- One jaw of a gripper that holds totes by their walls, moved by two parallel pairs of links, of which the inner pair is driven.
- Datum: the inner pivot. The outer pivot is 10.5 mm further from the grip and 2 mm back toward the wrist.
- At each pivot two link plates stand 8.2 mm apart, each 4 mm thick, with round ends of 3.2 mm radius. A 2.5 mm pin is fixed in them, and the finger turns on it.
- The links swing from 34.5 degrees inward to 30 outward.
- A 1 mm rubber pad is bonded to the gripping face. It must be the first thing to touch, and must reach at least 25 mm beyond the inner pivot.
- Grip: up to 190 N with the links fully outward and 143 N fully inward, at worst at the tip.
- Dry rooms; 400 a year.

I split the finger into a narrow tongue for the pivots and a wide blade for the grip. The tongue is 8 mm thick and runs between the link plates with 0.1 mm on each side. The blade starts 3.8 mm beyond the inner pivot, just clear of the links' round ends, and widens to 16 mm. Its face is flush with those ends, so the pad stands proud of them.

The blade ends 28 mm from the pivot and tapers from 5.7 to about 4.4 mm. With 190 N at the tip, the root bends at 106 MPa even if only the tongue's 8 mm counts.

The finger also turns on its pins under load. With the links fully outward the inner one sees about 640 N, or 32 MPa on its 8 mm bore. For those bores I take 7075-T6, a hard alloy, milled from a block, with both bores reamed to 2.55 mm.

The part in build123d (millimetres):

```python
"""Finger."""

from typing import NamedTuple
from build123d import *

BACK = (0, 1, 0)
PITCH = {2: 0.4, 2.5: 0.45, 3: 0.5, 4: 0.7, 5: 0.8, 6: 1, 8: 1.25, 10: 1.5}  # ISO metric coarse


class Drilling(NamedTuple):
    """A drilled hole. depth is that of the thread or of the full diameter."""

    at: tuple
    along: tuple
    d: float
    depth: float
    tap: bool = False
    blind: bool = False
    sink: float = 0
    ream: bool = False

    @property
    def drill_d(self):
        return self.d - PITCH[self.d] if self.tap else self.d - 0.2 if self.ream else self.d

    @property
    def drill_depth(self):
        return self.depth + (2 * PITCH[self.d] if self.tap else 0.6 if self.ream else 0)


def spun(points, plane=Plane.XY):
    """The solid that (radius, height) points sweep about a plane's normal."""
    corners = [plane.from_local_coords((r, 0, z)) for r, z in points]
    return Solid.revolve(Face(Wire.make_polygon(corners)), 360, Axis(plane.origin, plane.z_dir))


def outline(corners):
    """A sketch through (x, y) or (x, y, fillet radius) corners."""
    area = sum(a[0] * b[1] - a[1] * b[0] for a, b in zip(corners, [*corners[1:], corners[0]]))
    with BuildSketch(mode=Mode.PRIVATE) as sketch:
        Polygon(*[c[:2] for c in corners][:: 1 if area > 0 else -1], align=None)
        for x, y, radius in (c for c in corners if len(c) > 2):
            fillet(sketch.vertices().sort_by_distance((x, y, 0))[0], radius)
    return sketch.sketch


def pad(sketch, z0, z1, plane=Plane.XY, mode=Mode.ADD):
    """Extrudes a sketch between two heights above a plane."""
    extrude(plane.offset(z0) * sketch, z1 - z0, dir=plane.z_dir, mode=mode)


def drill(holes):
    tools = []
    for hole in holes:
        r, core = hole.d / 2, hole.drill_d / 2
        mouth = [(hole.sink / 2, 0.2), (hole.sink / 2, 0), (r, r - hole.sink / 2)] if hole.sink else [(r, 0.2)]
        floor = [(0, -hole.depth)]
        if hole.blind:
            pilot = [(core, -hole.depth), (core, -hole.drill_depth)] if core < r else []
            floor = [*pilot, (0, -hole.drill_depth - 0.6 * core)]
        tools.append(spun([(0, 0.2), *mouth, (r, -hole.depth), *floor], Plane(hole.at, z_dir=-Vector(hole.along))))
    add(tools, mode=Mode.SUBTRACT)


INNER_PIVOT, OUTER_PIVOT = (28, 78), (38.5, 76)
PIVOT_STEP = (OUTER_PIVOT[0] - INNER_PIVOT[0], OUTER_PIVOT[1] - INNER_PIVOT[1])
LINK_EYE = 6.4
PIN_RUN = 2.55
TONGUE_HALF = 4
FINGER_HALF = 8
FINGER_LONG = 28


def finger_holes():
    return [Drilling((x, -TONGUE_HALF, z), BACK, PIN_RUN, 2 * TONGUE_HALF, ream=True) for x, z in ((0, 0), PIVOT_STEP)]


eye, (x, z) = LINK_EYE / 2, PIVOT_STEP
with BuildPart() as finger:
    pad(outline([(-eye, -eye, 3), (x + eye, z - eye - 0.5, 3), (x + eye, z + eye, 2.5), (2.5, eye + 0.6, 2.2), (2.2, 8), (-eye, 8)]), -TONGUE_HALF, TONGUE_HALF, Plane.XZ)
    pad(outline([(-eye, eye + 0.6), (2.5, eye + 0.6), (1.2, FINGER_LONG, 2), (-eye, FINGER_LONG)]), -FINGER_HALF, FINGER_HALF, Plane.XZ)
    drill(finger_holes())

result = finger.part
```
